The pilot's camera and two work lamps look out through this wall, which closes one end of a quadcopter's body between two plates 30 mm apart. Dimensions are from the body's centre, y toward this end, heights from the lower plate's top face.

The plates' edges run at y = 156 out to x = ±13, then (±28, 168), (±55, 168), (±69, 164) and (±78, 157). Stay inside them. Hexagon posts, 5.5 across flats, stand at (±60, 156). The wall ends at two arm blocks, whose cheeks pass through (±65, 146) and (±75, 153).

The camera is 19 x 19 x 16 mm and weighs 10 g. Its 14 mm lens stands 11 mm out of its front, and an M2 thread lies in the middle of each side. It sits at x = 0, height 15. The M16 lamps are at x = ±40.5, height 15, and screw into blocks whose front faces are at y = 163. Expect drips and knocks. We need 30 a year.

Loads are small and the shape is awkward, so at 30 a year I print it in PA12 with a 2 mm wall, 29.7 mm high. It follows the plates' edges about 3 mm inside them, though only 1.7 mm at the slopes beside the camera and 4 mm at its ends.

The middle is set back to y = 153, while the lamp faces stand at 165. The lens then ends at y = 162, behind the plates' edges at 168, so a flat obstacle can't reach it. Behind the lamps the inner face lies at 163, against their blocks, so the lamps clamp the wall as they are screwed in.

Two 3 mm ears take the camera between them, with 2.4 mm holes for its M2 side screws. The lens passes a 14.6 mm hole and the lamps pass 16.3 mm holes. Rings 10 mm across and 6 mm high, at top and bottom, slide over each hexagon post, so the wall needs no screws of its own.

Two fits need play, because PA12 prints to about ±0.3 mm. Ears set 19 mm apart could come out at 18.7 mm and jam the camera, and a wall as high as the gap could come out at 30.3 mm and hold the plates off their posts. So the ears stand 19.3 mm apart, and the side screws draw them onto the camera. The wall and its upper rings end at height 29.7 mm, and the lamps' clamping keeps the wall from rattling.

CAD program (FreeCAD, mm):

```python
"""Camera wall."""

import math
import FreeCAD as App
import Part
from FreeCAD import Vector

CLEAR = {2: 2.4, 2.5: 2.9, 3: 3.4, 4: 4.5}
PRINT_PLAY = 0.3
WALL = 2  # printed walls
DECK_GAP = 30
WALL_H = DECK_GAP - PRINT_PLAY  # the plates seat on their posts, not on the wall
END_WALL = [(0, 153), (12, 153), (27, 165), (54, 165), (67, 161), (75, 154)]  # outer face, half
END_POST = (60, 156)
POST_RING_D = 10
POST_AF = 5.5
FAN_X = 40.5
CAMERA_W, CAMERA_L, CAMERA_LENS_D, CAMERA_EAR = 19, 16, 14, 3  # 19 mm camera
LAMP_THREAD = 16
X, Y, Z = Vector(1, 0, 0), Vector(0, 1, 0), Vector(0, 0, 1)


def cylinder(at, way, d, length):
    return Part.makeCylinder(d / 2, length, Vector(*at), way)


def block(x, y, z):
    """A box between two x, two y and two z."""
    (x0, x1), (y0, y1), (z0, z1) = sorted(x), sorted(y), sorted(z)
    return Part.makeBox(x1 - x0, y1 - y0, z1 - z0, Vector(x0, y0, z0))


def both_sides(half):
    """A line of points from x = 0 outward, with its mirror image before it."""
    return [(-x, y) for x, y in half[::-1] if x] + [(x, y) for x, y in half if x]


def strip(points, width):
    """The outline of a wall that lies to the right of a line of points."""
    line = [Vector(x, y, 0) for x, y in points]
    normals = [(b - a).normalize().cross(Z) for a, b in zip(line, line[1:])]
    mitres = [normals[0]]
    mitres += [(m + n) * (1 / (1 + m.dot(n))) for m, n in zip(normals, normals[1:])]
    mitres.append(normals[-1])
    corners = [p + m * width for p, m in zip(line, mitres)] + line[::-1]
    return Part.Face(Part.makePolygon(corners + corners[:1]))


# The far end of the body
face, half, mid = END_WALL[0][1], (CAMERA_W + PRINT_PLAY) / 2, DECK_GAP / 2  # half: from the middle to each ear
wall = strip(both_sides(END_WALL), WALL).extrude(Z * WALL_H)
bosses = []
bores = [cylinder((0, face, mid), -Y, CAMERA_LENS_D + 2 * PRINT_PLAY, WALL)]
for side in (-1, 1):
    x, y = side * END_POST[0], END_POST[1]
    for z in (0, WALL_H - 6):
        bosses.append(cylinder((x, y, z), Z, POST_RING_D, 6))
    bores.append(cylinder((x, y, 0), Z, POST_AF / math.cos(math.radians(30)) + PRINT_PLAY, DECK_GAP))
    bosses.append(block((side * half, side * (half + CAMERA_EAR)), (face - 1, face - WALL - CAMERA_L), (mid - 7, mid + 7)))
    bores.append(cylinder((side * half, face - WALL - CAMERA_L / 2, mid), X * side, CLEAR[2], CAMERA_EAR))
    bores.append(cylinder((side * FAN_X, END_WALL[2][1], mid), -Y, LAMP_THREAD + PRINT_PLAY, WALL))

wall = wall.multiFuse(bosses).removeSplitter()
wall = wall.cut(bores).removeSplitter()

result = wall
Part.show(result)
```
